A wide-angle camera looks out through a hole in a front panel. A ring has to fill the space between lens and panel. Heights are from the panel's front face on the lens axis, positive outward, in mm.

- Panel: 2.2 thick, hole 25 across; behind it there is room for 26.8 across.
- Lens: barrel 15 across, its front edge at -1.2; glass 13 across, domed to +0.2.
- The view of 165 degrees must stay as open as possible, and no stray reflections should reach the lens.
- A foam ring, 23 outside and 15 inside, presses on the ring's back from behind. It needs a flat face at -3.4.
- The foam's push is the only load and may serve to hold the ring.
- Indoors; 50,000 a year.

Nothing loads this ring but foam, so it can be a small ABS moulding, black against reflections, without screws or glue.

A flange 26.2 mm across and 1.2 mm thick stops behind the panel, and the foam keeps it there. The body is 24.8 mm across, 0.1 mm a side less than the hole, and ends flush with the panel.

The bore is 15.4 mm, which clears the lens barrel by 0.2 mm a side. From a narrow land 1.9 mm below the face, the front opens as a funnel to 23.8 mm. At the height of the lens's front edge the funnel is already about 19 mm wide. Seen from the axis at that height, the ring's rim lies 12 mm out and 1.2 mm forward, which is 84 degrees off the axis. Light at the lens's 82.5 degrees that aims at this point passes. But it can enter the glass anywhere, and from the glass's near edge, 6.5 mm off the axis, the rim lies 5.4 mm out and 1.2 mm forward, which is only 77 degrees. At 82.5 degrees the rim therefore shades the outermost 0.9 mm of the glass on that side, and the picture's edge may darken. The bare hole would shade nearly as much; to clear the whole glass, the lens must sit 0.5 mm further forward.

The model, in CadQuery:

```python
"""Bezel. Its z = 0 is the front face of the panel, which the names below call the strip; +z points outward."""

import cadquery as cq

STRIP_FACE = 60.6
STRIP_INSIDE = 58.4
BEZEL_D = 25
BEZEL_BORE = 15.4
BEZEL_SINK = 1.9
BEZEL_BACK = 57.2
BEZEL_FLANGE = 26.2


def turned(profile):
    """Revolves (radius, z) points about z."""
    return cq.Workplane("XZ").polyline(profile).close().revolve(360, (0, 0), (0, 1))


seat, back, r = STRIP_INSIDE - STRIP_FACE, BEZEL_BACK - STRIP_FACE, BEZEL_D / 2 - 0.1
bezel = turned([(BEZEL_BORE / 2, back), (BEZEL_FLANGE / 2, back), (BEZEL_FLANGE / 2, seat), (r, seat), (r, -0.2), (r - 0.2, 0), (r - 0.5, 0),
                (BEZEL_BORE / 2 + 0.6, -BEZEL_SINK), (BEZEL_BORE / 2, -BEZEL_SINK)])

result = bezel
```
